Design the fixed axle inside a free-running floor roller. Measure along the axis from the roller's middle, in mm.

The axle stands between two iron lugs whose inner faces are at -109 and +109; their distance can be 0.2 larger or smaller. A shim ring at one end, 0.3 thick and picked from 0.1 to 0.5, takes this up. From each side a shoulder screw passes through a lug with its head on the outer face at 123. Its shoulder is 16 across and 25 long, followed by 18 of M12.

Two needle bearings without inner rings, for a 25 mm axle, lie with their middles at 91 on each side, so their needles run on the axle itself. The roller carries 16.4 kN, and the contact can wander to 99 from the middle. The shaft must not turn or rattle in its lugs. We need 1,280 a year, in a gritty place.

Needles that run straight on the axle need a hard, ground surface. Bar is sold that way, 25 mm to h6, so I cut the axle from hardened shafting and machine only its ends.

It is 217.64 long: the 218 between the lugs, less the shim and 0.06 of play, which the screws then draw shut.

Each end is bored 16.03 wide and 13 deep. The screw's shoulder enters by about 11, so it carries the shear and never touches the bottom, and the screw pulls the axle tight against the lug. Behind the bore, M12 is tapped in the soft core to a depth of 33, which gives some 16 mm of engaged thread.

With the contact at 99, the nearer lug takes 16.4 x 215 / 232 = 15.2 kN. Its middle is 25 outside the bearing's, so the bending is 0.38 kN m. Beside the tapped hole that is about 260 MPa. The ends have a 0.5 chamfer.

The model, in build123d:

```python
"""Roller shaft. Hardened and ground h6 as sold. It stands between two lugs with a shim at its end toward -z, and a shoulder screw through each lug draws it tight. z = 0 is the shaft's own middle, which the shim sets 0.15 off the roller's."""

from build123d import *

ROLLER_SHAFT_D, ROLLER_SOCKET, ROLLER_TAP, ROLLER_EDGE = 25, 13, 33, 0.5
LUG_BORE = 16.03
ROLLER_SHIM_T = 0.3
LUG_IN = 109
ROLLER_SHAFT_L = 2 * LUG_IN - ROLLER_SHIM_T - 0.06

half = ROLLER_SHAFT_L / 2
with BuildPart() as shaft:
    Cylinder(ROLLER_SHAFT_D / 2, 2 * half)
    with Locations(Pos(0, 0, half), Rot(180, 0, 0) * Pos(0, 0, half)):
        Hole(LUG_BORE / 2, ROLLER_SOCKET)
        Hole(12 / 2, ROLLER_TAP)
        Hole(10.2 / 2, ROLLER_TAP + 6)
    chamfer(shaft.edges().filter_by(GeomType.CIRCLE).filter_by(lambda e: abs(e.center().Z) > half - 1), ROLLER_EDGE)

result = shaft.part
```
